- Lower surface of the left outer wing of a vertical take-off aircraft, up to the chord line.
- Datum: aircraft centreline (x), a cross-plane (y, aft positive).
- Joins the centre skin at x 975 and the tip at x 6,850. Wing chord 1,640 mm at the inner end and 890 mm at the outer; depth 240 and 120 mm, of which 38 % lies below the chord line.
- Bonds to spars with outer faces at y −280 and 200.
- Two 8 mm ribs, 259 mm over their outer faces, pass out through the front about x 2,470, ahead of y −400, and carry a rotor boom.
- Two 6 mm hanger lugs come down at x 5,157 and 5,244, from y −180 to 120. Cables pass down just ahead of them.
- Aileron from x 5,570 to 6,740, hinged at y 255. Its servo sits just inboard, screwed on from ahead of the rear spar, and must be reached from below. Its outer hinge bracket, at x 6,748 to 6,760, is screwed on in the same way.
- Up to 9.4 kN of rotor lift enters through the hanger lugs, and up to 4.9 kN through the boom's ribs.
- Weather; 50 a year.

Splitting the wing at its chord line lets this skin lift straight out of an open mould, so I chose glass cloth in epoxy, laid up by hand 2 mm thick and painted. That repeats the labour on each of 50 wings. A bakelite pressing would spare it, but cannot be made: 6.5 m² in plan at 15 MPa would take 98 MN, some 10,000 t, far beyond the usual moulding presses.

The openings follow what passes through. The boom notch is 264 mm wide, 2.5 mm clear of the ribs on each side. The lug slots clear the 6 mm plates by 1 mm. A rounded opening of 200 × 100 mm ahead of them takes the cables. The aileron bay leaves 3 mm at each end of the surface.

The servo opening reaches forward past the rear spar, because its screws are driven from there. A tongue toward the aileron gives access to the coupling's bolt, and lets the torque tube drop out with the surface, once the servo has been slid inboard off it. The aileron's round nose, at y 207, must first move 28 mm aft past the skin's edge at y 235, which carries the tube's rear side from y 265 to 293. So the tongue reaches y 300; one that ended at 275 would hold the tube back by 18 mm. Four holes of 6.9 mm beside the servo opening take rivet nuts for its hatch.

At the outer end the tube runs on 24 mm, into the hinge bracket, which must come out with it. A notch beside the aileron bay, out to x 6,775 and from y 210 to 310, lets both down: the same 28 mm carry the bracket's rear end from y 273 to 301. The notch stays open, like the bay that it joins. The bracket's screws are reached through an opening ahead of the rear spar, x 6,690 to 6,790 and y 40 to 130, and the skin between opening and notch stays bonded to the spar. I have asked the servo hatch's designer for a second hatch to cover this opening, x 6,660 to 6,820 and y 10 to 160. Its four rivet nuts sit in 6.9 mm holes at x 6,675 and 6,805, y 60 and 110.

Rotor lift puts this skin in tension, and pressed phenolic is weak there. At x 975 the lift bends the wing with 9.4 kN × 4.225 m + 4.9 kN × 1.495 m = 47.0 kN m. Even with both skins and the spars sharing it (about 90 × 10⁶ mm⁴, this skin 117 mm from the neutral axis), a phenolic skin would see some 61 MPa. Pressed phenolic breaks at about 50 MPa, and a wing must bear 1.5 times its load, so it would fail. In glass cloth, which is stiffer and draws more of the load, the skin sees about 89 MPa, or 134 MPa at 1.5 times the load, and breaks near 350 MPa.

The joint at x 975 is a plain butt that passes no tension. I have therefore asked the centre skin's designer for the same cloth, and for a strap of it, 5 mm thick, 100 mm wide and thinned toward its edges, to be glued outside along the whole joint. The skin pulls with 89 MPa × 2 mm = 178 N per mm of joint. The strap's middle lies 3.5 mm below the skin's, so the pull also bends it: 178 / 5 + 6 × 178 × 3.5 / 5² = 185 MPa, or 278 MPa at 1.5 times the load. A 2 mm strap would see 623 MPa and break. The glue, 50 mm wide on each skin, bears 3.6 MPa on average, or 5.3 MPa at 1.5 times the load, where epoxy holds some 15. The skin's share of the wing's bending is still to be tested.

The model below is the skin alone, without the hatches and the strap.

The part in CadQuery (millimetres):

```python
"""Left lower skin."""

import math
import cadquery as cq

WING_SKIN = 2.0  # glass cloth in epoxy, laid up by hand
SHIM = 0.5  # play on each side of a fork, filled by a laminated shim that is peeled to fit
SERVO_HATCH = ((-200, -28), (-215, 45))
HATCH_LAP = 30
BRACKET_HATCH = (6690, 6790, 40, 130)  # x and y of the opening that the outer hinge bracket's screws are reached by
BRACKET_NOTCH = (6725, 6775, 210, 310)  # and of the notch that the bracket drops out of with the aileron
RIVET_NUT = 6.9
FRAME = 6
LUG_R = 40
LUG_YS = (-140, 80)
WING_Z, CREST, CAMBER, BLUNT = 2050, 0.4, 0.62, 3  # the aerofoil
WING = ((0, -680, 960, 240), (975, -680, 960, 240), (2000, -620, 660, 210), (2800, -620, 660, 210), (6850, -430, 460, 120))
WING_JOINT, WING_END = WING[1][0], WING[-1][0]
REAR_WEB = 200
AILERON_X, HINGE_OFFSET, SURFACE_GAP = (5570, 6740), 55, 3
BOOM_X = 2470
LIFT_X = 5200
LIFT_BEAM_W = 80
SIDE_X = 130
TUBE_D = 20
HANGER_XS = (LIFT_X - LIFT_BEAM_W / 2 - SHIM - FRAME, LIFT_X + LIFT_BEAM_W / 2 + SHIM)


def between(a, b, t):
    return a + (b - a) * t


def steps(a, b, count):
    return [between(a, b, k / (count - 1)) for k in range(count)]


def straight(rows, x):
    """The row at x on straight lines between the rows."""
    k = min(max(sum(r[0] <= x for r in rows) - 1, 0), len(rows) - 2)
    return [between(a, b, (x - rows[k][0]) / (rows[k + 1][0] - rows[k][0])) for a, b in zip(rows[k], rows[k + 1])]


def aerofoil(lead, trail, up, down, blunt, wall=0.0, stop=1.0):
    """Points (chordwise, height) from the trailing edge over the top, round the nose and back; with a wall, those of the room inside."""
    crest = between(lead, trail, CREST)
    sides = []
    for high in (up, down):
        side = [(crest - (crest - lead - wall) * math.cos(a), (high - wall) * math.sin(a)) for a in steps(0, math.pi / 2, 7)]
        sides.append(side + [(between(crest, trail, q), blunt + (high - blunt) * (1 - q ** 1.7) - wall) for q in steps(0, stop, 6)[1:]])
    return sides[0][::-1] + [(u, -v) for u, v in sides[1][1:]]


def closed(points):
    points = [cq.Vector(*p) for p in points]
    curve = cq.Edge.makeSpline(points, parameters=[float(k) for k in range(len(points))])
    arcs = [curve.trim(k, k + 2) for k in range(0, len(points) - 1, 2)]
    return cq.Wire.assembleEdges([*arcs, cq.Edge.makeLine(points[-1], points[0])])


def wing_section(x, wall):
    _, lead, trail, thick = straight(WING, x)
    stop = 0.985 if wall > 0 else 1
    return closed([(x, y, WING_Z + z) for y, z in aerofoil(lead, trail, thick * CAMBER, thick * (1 - CAMBER), BLUNT, wall, stop)])


def wing_body(span, wall=0.0):
    kinks = [r[0] for r in WING[2:-1]]
    return cq.Solid.makeLoft([wing_section(x, wall) for x in (span[0], *kinks, span[1])], True)


def opening(x0, x1, y0, y1, r=0):
    """An upright block through the whole wing, its corners rounded by r."""
    block = (
        cq.Workplane("XY", origin=((x0 + x1) / 2, (y0 + y1) / 2, WING_Z))
        .rect(x1 - x0, y1 - y0)
        .extrude(500, both=True)
    )
    return block.edges("|Z").fillet(r) if r else block


def rivet_hole(body, x, y):
    """A hole square to a body's skin, where a ray from below first meets it."""
    ray = cq.Edge.makeLine(cq.Vector(x, y, 0), cq.Vector(x, y, 5000))
    entry = min(ray.intersect(body).Vertices(), key=lambda v: v.Z)
    at = entry.Center()
    normal = min(body.Faces(), key=lambda f: f.distance(entry)).normalAt(at)
    along = normal * math.copysign(1, normal.z)
    return cq.Solid.makeCylinder(RIVET_NUT / 2, 3 + WING_SKIN + 1, at - along * 3, along)


body = wing_body((WING_JOINT, WING_END))
room = wing_body((WING_JOINT - 1, WING_END + 1), WING_SKIN)
upper_half = cq.Workplane("XY", origin=(0, 0, WING_Z)).rect(18000, 18000).extrude(950)
hinge_x, hinge_y = AILERON_X[0], REAR_WEB + HINGE_OFFSET

skin = (
    cq.Workplane(obj=body)
    .cut(opening(BOOM_X - SIDE_X - 2, BOOM_X + SIDE_X + 2, -2000, -400))
    .cut(room)
    .cut(upper_half)
    .cut(opening(AILERON_X[0] - SURFACE_GAP, AILERON_X[1] + SURFACE_GAP, hinge_y - 20, 2000))
)

for x in HANGER_XS:
    skin = skin.cut(opening(x - 1, x + FRAME + 1, LUG_YS[0] - LUG_R - 1, LUG_YS[1] + LUG_R + 1))
skin = skin.cut(opening(LIFT_X - 100, LIFT_X + 100, -400, -300, 25))

# The servo's opening, and its tongue toward the surface: the coupling's bolt is reached through it, and the torque tube drops out of it.
(x0, x1), (y0, y1) = SERVO_HATCH
skin = skin.cut(opening(hinge_x + x0, hinge_x + x1, hinge_y + y0, hinge_y + y1, 15))
skin = skin.cut(opening(hinge_x - 60, hinge_x + 15, hinge_y - TUBE_D, hinge_y + y1))

# The opening ahead of the rear spar, and the notch that joins the aileron's bay.
skin = skin.cut(opening(*BRACKET_HATCH, 15)).cut(opening(*BRACKET_NOTCH, 10))

lap = HATCH_LAP / 2
rivets = [
    (hinge_x + between(x0 - lap, x1 + lap / 2, t), hinge_y + y)
    for y in (y0 - lap, y1 + lap)
    for t in (0.15, 0.85)
]

# The hatch's rivet nuts sit at the sides of its opening, clear of the rear spar.
x0, x1, y0, y1 = BRACKET_HATCH
rivets += [(x, y) for x in (x0 - lap, x1 + lap) for y in (y0 + 20, y1 - 20)]

for x, y in rivets:
    skin = skin.cut(cq.Workplane(obj=rivet_hole(body, x, y)))

result = skin
```
